The turning hub of a laboratory sample changer needs a cover that keeps fingers and spills off its drive. It turns with the hub and is in full view.

Datum: the turning axis; z = 0 on the fixed ring below; x along the arm; mm.

- Fixed ring: 112 across, top at z = 0. Inside it a fixed stop stands up to z = 1.4 and reaches 53.3 from the axis. No rubbing.
- Turntable: 106 long in x, 36 wide (46 round the middle), top at z = 5. Three seats at z = 13.5, with pilots for 2.2 screws, at (−42, 0) and (46, ±14).
- Arm pedestal, coming up through the cover: foot from x = −29 to 50.5, within y = ±15.5, narrowing to ±9.5 beyond x = 25; top at z = 14.
- Arm, sliding along x: 34 wide, underside at z = 18. A bump on one side reaches y = −20.2 above z = 38.
- Wiped with 70% ethanol.
- 3,000 a year.

The cover is a PC-ABS moulding with 2 mm walls, open below so that it draws straight off its core. The skirt matches the fixed ring's 112 mm and starts 1 mm above it, and its inside passes the fixed stop with 0.6 mm to spare, so nothing rubs.

A channel 35.4 mm wide runs across the top for the arm, with 0.7 mm free at each side and 2.5 mm underneath. The three screws sit in this channel, where the arm hides them; only the two at x = 46 come into view, when it is run far out. An opening in its floor follows the pedestal's foot with 0.5 mm all round.

The channel's floor is level and the foot's top lies 1.5 mm below it, so from a plain opening liquid in the channel would run through the 0.5 mm gap onto the drive. The opening therefore has a rim 1 mm thick and 1.5 mm high, which stays 1 mm below the arm and leaves the liquid to run out at the channel's open ends. Beside the foot's wide part, a gutter 0.7 mm wide remains between the rim and the channel's wall. The cover still does not keep every spill off the drive: drops that fall on the foot itself can get through, and so can liquid that stands deeper than the rim.

Beside the channel two shoulders rise to about z = 24.5, which is well below the arm's bump, and slope down toward the cover's outer edge so that liquid runs outward. Each has a shallow label recess, 0.3 mm deep.

The part in FreeCAD (millimetres):

```python
"""Hub cover. The fixed ring's top is at z = 80 here, so z is 80 more than in the brief."""

import math
import FreeCAD as App
import Part
from FreeCAD import Vector

INSIDE_R = 1
BOSS_D = 112
HUB_SCREWS = [(-42, 0), (46, -14), (46, 14)]
HUB_Z, SHOULDER, CHANNEL_Z, CHANNEL_Y, COVER = 81, (104.5, 94.5), 95.5, 17.7, 2
FOOT_PLAN = [(-29, -15.5), (20, -15.5), (25, -9.5), (50.5, -9.5), (50.5, 9.5), (25, 9.5), (20, 15.5), (-29, 15.5)]
RIM_T, RIM_H = 1, 1.5  # keeps liquid in the channel out of the foot's opening


def polygon(points):
    return Part.Face(Part.makePolygon(points + points[:1]))


def hub_form(t):
    """The hub cover's outside, or the room within walls t thick."""
    r = BOSS_D / 2
    height = 110 - (HUB_Z - t)
    boss = Part.makeCone(r - t, r - t - height * math.tan(math.radians(1.5)), height, Vector(0, 0, HUB_Z - t))
    roof = [(r + 1, SHOULDER[1] - 0.5 - t), (CHANNEL_Y + 0.3 + t, SHOULDER[0] - 1.3 * t), (CHANNEL_Y + t, CHANNEL_Z - t)]
    section = [(r + 1, 70), *roof, *[(-y, z) for y, z in roof[::-1]], (-r - 1, 70)]
    profile = polygon([Vector(-r - 1, y, z) for y, z in section])
    form = boss.common(profile.extrude(Vector(2 * r + 2, 0, 0)))
    if t:
        return form.makeFillet(INSIDE_R, [e for e in form.Edges if e.BoundBox.ZMin > HUB_Z])
    # the edges round both slopes of the roof
    form = form.makeFillet(0.8, [e for e in form.Edges if abs(e.CenterOfMass.y) > CHANNEL_Y + 0.2])
    corners = [
        e for e in form.Edges
        if abs(e.CenterOfMass.z - CHANNEL_Z) < 0.01 and abs(abs(e.CenterOfMass.y) - CHANNEL_Y) < 0.01
    ]
    return form.makeFillet(INSIDE_R, corners)  # the channel's corners


def foot_form(gap, low, high):
    """The pedestal foot's plan, larger by a gap all round, from low to high."""
    form = polygon([Vector(x, y, low) for x, y in FOOT_PLAN]).makeOffset2D(gap, join=2)
    form = form.extrude(Vector(0, 0, high - low))
    return form.makeFillet(gap + 1, [e for e in form.Edges if e.BoundBox.ZLength > (high - low) / 2])


outside = hub_form(0)

label_h = 110 - CHANNEL_Z
label = Part.makeCylinder((BOSS_D - 7) / 2, label_h, Vector(0, 0, CHANNEL_Z))
label = label.common(Part.makeBox(120, 52, label_h, Vector(-60, -26, CHANNEL_Z)))
label = label.cut(Part.makeBox(120, 39, label_h, Vector(-60, -19.5, CHANNEL_Z)))
label = label.cut(outside.translated(Vector(0, 0, -0.3)))

hub = outside.cut(hub_form(COVER)).cut(label)

depth = CHANNEL_Z - HUB_Z
foot = foot_form(0.5, HUB_Z, CHANNEL_Z + RIM_H)
rim = foot_form(0.5 + RIM_T, CHANNEL_Z - 1, CHANNEL_Z + RIM_H)  # rooted 1 deep in the floor
screws = [Part.makeCylinder(2.6 / 2, depth, Vector(x, y, HUB_Z)) for x, y in HUB_SCREWS]
hub = hub.fuse(rim).cut([foot, *screws])

result = hub
Part.show(result)
```
